A transformer radiator is bolted down near the tank, but its weight lies farther out. Two struts, one on each side, keep it from tipping outward. Distances run out from the tank's valve face and up from the base. Each strut stands on a sole of 98 x 86 mm, centred 327 out, with its top 10 mm up. The sole only rests on the base, so it pushes straight up, with as much as 2.75 kN. A notch in the sole, 12 mm wide, runs from its tank side to 19 mm from its centre, for air and water. Above is a hood with a flat underside 178 mm up, 70 mm wide, from 184 to 252 out. From its outer edge a lip slopes down and outward, 32 degrees from upright, to shed rain over the strut. It all stands outdoors. We use 2,000 struts a year.

The strut follows the hood's lip, so it leans 32 degrees and its upper end is centred 222 mm out. The load at the sole is then 105 mm to one side, and the strut is bent more than it is squeezed.

A closed tube suits that. I use S235 box tube, 50 x 70 x 3 mm, with the 70 mm across to match the hood. Bending gives 2,750 x 105 / 11,000 = 26 MPa at the upper end, and compression adds about 3 MPa.

Both ends are sawn level, parallel to each other and 168 mm apart in height. The same piece therefore fits left and right, and either end up. On the sole the cut end measures 59 x 70 mm, which leaves at least 8 mm all round for the weld.

The hood shuts the top. The notch in the sole reaches 7 mm into the tube's bore, so water inside can drain.

The part in CadQuery (millimetres):

```python
"""Strut, drawn with its length along Z and X pointing away from the tank.

The origin is the middle of its lower end, 327 out and 10 up. In place the strut
leans 32 degrees, its top towards the tank, which brings both ends level.
"""

import cadquery as cq

BASE = 190  # from the base up to the radiator's fins; a strip RAIL_T thick lies between them and the hood
RAIL_T = 8
FOOT_T = 10
STRUT_W = 50
STRUT_H = 70
STRUT_WALL = 3
STRUT_R = 5
STRUT_LEAN = 32
HOOD_T = 4
RAIL_Z = BASE - RAIL_T
STRUT_RISE = RAIL_Z - HOOD_T - FOOT_T

bore = (
    cq.Workplane("XY")
    .rect(STRUT_W - 2 * STRUT_WALL, STRUT_H - 2 * STRUT_WALL)
    .extrude(2 * STRUT_RISE, both=True)
    .edges("|Z")
    .fillet(STRUT_R - STRUT_WALL)
)

# the space between the two leaning end planes
level = (
    cq.Workplane("XY")
    .transformed(rotate=(0, STRUT_LEAN, 0))
    .rect(4 * STRUT_RISE, 4 * STRUT_RISE)
    .extrude(STRUT_RISE)
)

strut = (
    cq.Workplane("XY")
    .rect(STRUT_W, STRUT_H)
    .extrude(2 * STRUT_RISE, both=True)
    .edges("|Z")
    .fillet(STRUT_R)
    .cut(bore)
    .intersect(level)
)

result = strut
```
